Gear wheel for the nodding axis of a robot's head, one per robot, 1,000 a year.

Datum: the outer face of the ball bearing beside it, on the axis. The wheel must turn with an 8 mm pin that runs in this bearing. The bearing's inner ring is 10.5 across; only that may be touched. A fixed plate and a guard around it reach out to 3.4 mm from the datum; the guard's side walls, 17 mm from the axis, go further. Fixed screw heads, none nearer to the axis than 13.1 mm, reach out to 5.1.

A steel pinion of 20 teeth, module 1, runs 25 mm off the axis, with its teeth from 8.9 to 16.9. The ratio is 1.5.

A fibre ring, 26 outside, 21 inside and 1 thick, lies between the wheel and the head's yoke, whose face is at 17.9. Springs on the pin press yoke, ring and wheel together with 410 N, and this clutch slips at about 2 N m. The wheel must hold the ring central. Light grease on the teeth only: the ring and the faces that it rubs on stay dry. Indoors.

Centres of 25 mm and a ratio of 1.5 give 30 teeth. Brass C360 runs well against the steel pinion; the blank is turned, then hobbed. At 2 N m a tooth carries 2 / 0.015 = 133 N, about 46 MPa at its root over the 8 mm face.

A nose 10.5 across and 4 long touches only the bearing's inner ring and brings the 24 mm hub out past the guard, with 0.6 to spare. The screw heads reach further out than the nose, but the hub turns inside them: 13.1 - 12 leaves 1.1. On the other side, the ring presses on the flat face inside the teeth, which end at 16.9. A boss of 20.9 centres it. The boss is 0.6 high, less than the ring, so it never touches the yoke.

The hub is cross-drilled for a 3 mm spring pin. Torque puts 2 / 0.008 = 250 N on each end of it and the clutch springs 205 N, together 320 N, against about 3 kN that such a pin takes.

CAD program (CadQuery, mm):

```python
"""Tilt wheel."""

import math
import cadquery as cq

SPRING_PIN_D = 3  # nominal diameter: that of the drilled hole
MODULE = 1
BACKLASH = 0.08
TILT_TEETH = 30
FACE_W = 8
CHEEK_X = 22
TILT_FLANGE = (18, 1.1)
TILT_HUB = 24
TILT_GEAR_X = 32
FRICTION_RING = (26, 21, 1)


def polar(r, degrees):
    return r * math.cos(math.radians(degrees)), r * math.sin(math.radians(degrees))


def gear_outline(teeth, z):
    """Involute teeth of 20 degrees, the first centred on +x."""
    pitch = MODULE * teeth / 2
    base, root, tip = pitch * math.cos(math.radians(20)), pitch - 1.25 * MODULE, pitch + MODULE
    unwound = lambda r: math.sqrt(max(r * r / base**2 - 1, 0)) - math.acos(min(base / r, 1))
    half = lambda r: math.degrees((math.pi * MODULE / 2 - BACKLASH) / (2 * pitch) + unwound(pitch) - unwound(r))
    step = 360 / teeth
    outline = cq.Workplane("XY", origin=(0, 0, z)).moveTo(*polar(root, -half(root)))
    for k in range(teeth):
        at = k * step
        outline = (
            outline.threePointArc(polar(pitch, at - half(pitch)), polar(tip, at - half(tip)))
            .threePointArc(polar(tip, at), polar(tip, at + half(tip)))
            .threePointArc(polar(pitch, at + half(pitch)), polar(root, at + half(root)))
            .threePointArc(polar(root, at + step / 2), polar(root, at + step - half(root)))
        )
    return outline.close()


TILT_BORE = 8.05
BEARING_FACE = CHEEK_X + TILT_FLANGE[1]  # outside of the F688's flange
TILT_NOSE, TILT_BOSS, TILT_TEETH_Z = (10.5, 4), (FRICTION_RING[1] - 0.1, 0.6), TILT_GEAR_X - BEARING_FACE
TILT_WHEEL_L, CROSS_PIN_Z = TILT_TEETH_Z + FACE_W + TILT_BOSS[1], (TILT_NOSE[1] + TILT_TEETH_Z) / 2

# nose, hub and boss, turned in one piece
body = (
    cq.Workplane("YZ")
    .polyline([
        (0, 0),
        (TILT_NOSE[0] / 2, 0),
        (TILT_NOSE[0] / 2, TILT_NOSE[1]),
        (TILT_HUB / 2, TILT_NOSE[1]),
        (TILT_HUB / 2, TILT_TEETH_Z),
        (TILT_BOSS[0] / 2, TILT_TEETH_Z),
        (TILT_BOSS[0] / 2, TILT_WHEEL_L),
        (0, TILT_WHEEL_L),
    ])
    .close()
    .revolve(360, (0, 0), (0, 1))
)
gear = gear_outline(TILT_TEETH, TILT_TEETH_Z).extrude(FACE_W)
bore = (
    cq.Workplane(cq.Plane(origin=(0, 0, -1), xDir=(0, 1, 0), normal=(0, 0, 1)))
    .circle(TILT_BORE / 2)
    .extrude(21)
)
cross_pin = (
    cq.Workplane("YZ")
    .center(0, CROSS_PIN_Z)
    .circle(SPRING_PIN_D / 2)
    .extrude(TILT_HUB, both=True)
)

result = body.union(gear).cut(bore).cut(cross_pin)
```
